A pair of these, on one M8 bolt, presses two copper leaves against the hinge post between them.

- Wanted: about 260 N, steady as the copper settles, and still easy to turn.
- Datum: bolt axis and the leaf's outer face.
- The leaf's face has a recess 21 mm across round the hinge. Outside it the leaf is flat, out to 15 mm from the axis at its narrowest.
- The hinge journal, 11.9 mm in diameter, sticks out 1.75 mm past the leaf's face and must not be touched.
- The nut, 13 mm across flats, is turned two thirds of a turn past snug. At 1.25 mm pitch, shared by two washers, that is about 0.4 mm each.
- Greased, indoors. 36,000 a year.

The washer has to bridge the recess and the journal, stand on a narrow ring of flat copper, and give 260 N for only 0.4 mm of nut travel.

I make it three-cornered, with rounded tips 15 mm from the axis. Three feet always bear, even if the leaf isn't quite flat, and they land outside the recess. But at its narrowest, round the outside of its elbow, the leaf ends right under a tip, and the 8.4 mm hole lets the washer shift 0.2 mm on the bolt, so a foot pointing there can slip off. Each washer must therefore be fitted with one foot pointing into the crook between the leaf's two arms; the other two then have about 2 mm of copper beyond them. From a flat centre of 6 mm radius, which takes the nut, the sheet curves down 2.9 mm to the feet. Drawn down by 0.4 mm it still clears the journal by 0.75 mm.

The sheet is 0.8 mm C45, blanked and dished soft, then hardened to a spring temper. The stress at 260 N is estimated at 1,000 MPa and is still to be tested; mild steel would flatten. Plating is followed by baking, since hard steel can crack from hydrogen. The hole is 8.4 mm for the M8 bolt.

CAD program (CadQuery, mm):

```python
"""Dished washer."""

import math
import cadquery as cq

M8_HOLE = 8.4
DISH_R, DISH_CORNER, DISH_FLAT, DISH_H, DISH_T = 15, 5, 6, 2.9, 0.8

crown, slope = ((DISH_R - DISH_FLAT) ** 2 + DISH_H**2) / (2 * DISH_H), math.radians(40)
top = DISH_H + DISH_T


def on_crown(radius, angle):
    """A point (x, z) of the dished section, at an angle from the crown's top."""
    return DISH_FLAT + radius * math.sin(angle), DISH_H - crown + radius * math.cos(angle)


# The dished sheet, flat around the hole and curved down towards the rim
dish = (
    cq.Workplane("XZ")
    .moveTo(M8_HOLE / 2, DISH_H)
    .lineTo(DISH_FLAT, DISH_H)
    .threePointArc(on_crown(crown, slope / 2), on_crown(crown, slope))
    .lineTo(*on_crown(crown + DISH_T, slope))
    .threePointArc(on_crown(crown + DISH_T, slope / 2), (DISH_FLAT, top))
    .lineTo(M8_HOLE / 2, top)
    .close()
    .revolve(360, (0, 0, 0), (0, 1, 0))
)

# The three-cornered outline
washer = (
    cq.Workplane("XY")
    .polygon(3, 2 * (DISH_R + DISH_CORNER))
    .extrude(DISH_H + 2 * DISH_T, both=True)
    .edges("|Z")
    .fillet(DISH_CORNER)
    .intersect(dish)
)

result = washer
```
